Between the mirror and the detector of a mass spectrometer, ions must drift through a space without any electric field. An earthed wall has to surround them there.

Heights are from the top of the mirror's uppermost electrode, on the common vertical axis.

- The wall stands on that electrode, a stainless ring 1 mm thick with a 136 mm hole, and must be joined to it electrically.
- Ions use the area within 68 mm radius.
- A stainless steadying ring, 150.2 mm in bore, surrounds the wall from 540 to 542 mm and centres it in the housing by three lobes. Gas passes between the lobes.
- The detector's base plate begins at 562 mm. Gas from outside the wall must escape below it to the pump.
- The outer vacuum tube is 210 mm in bore.
- There is vacuum on both sides, so the only load is the wall's own weight, which the mirror has to carry.
- One per instrument, 150 a year.

With vacuum on both sides the wall holds no pressure. It only has to conduct, stand upright and weigh little, so a length of thin round tube does the whole job. It is sawn from stock 150 mm across with a 1 mm wall.

The tube is stainless 316 because it is welded to the stainless electrode below and to the steadying ring above. The lower weld also carries the earth connection. It weighs 468 mm² × 545 mm × 8 g/cm³ = 2.0 kg, all of which rests on the mirror; a 2 mm wall would nearly double that.

The inside radius of 74 mm clears the ions by 6 mm. At its nominal size, the outside fits the steadying ring with 0.1 mm all round. Stock tube can be about 0.5 % oversize, though, which is 0.75 mm on the diameter, and a ring of 150.2 mm bore would then not go on. So the tube is measured round its girth first, and the ring is bored 0.2 mm larger than the diameter found.

At 545 mm long, the tube passes 3 mm through the steadying ring, which leaves an edge to weld. It ends 17 mm below the detector's base plate, and gas from the outer space leaves through that gap.

The model, in build123d:

```python
"""Liner."""

from functools import cache
from build123d import *

ELECTRODE = 1
LINER_D, LINER_LONG = 150, 545  # the liner stands at earth


def box(x0, x1, y0, y1, radius=0):
    return [(x0, y0, radius), (x1, y0, radius), (x1, y1, radius), (x0, y1, radius)]


def outline(corners):
    """A sketch from corners (x, y) or (x, y, radius)."""
    with BuildSketch(mode=Mode.PRIVATE) as sketch:
        Polygon(*[corner[:2] for corner in corners], align=None)
        for x, y, radius in (corner for corner in corners if any(corner[2:])):
            fillet(sketch.vertices().sort_by_distance((x, y))[0], radius)
    return sketch.sketch


def spin(profile, mode=Mode.ADD):
    """Revolves corners (r, z) about z."""
    revolve(Plane.XZ * outline(profile), Axis.Z, mode=mode)


@cache
def make_sleeve(outer, inner, length):
    with BuildPart() as part:
        spin(box(inner / 2, outer / 2, 0, length))
    return part.part


result = make_sleeve(LINER_D, LINER_D - 2 * ELECTRODE, LINER_LONG)
```
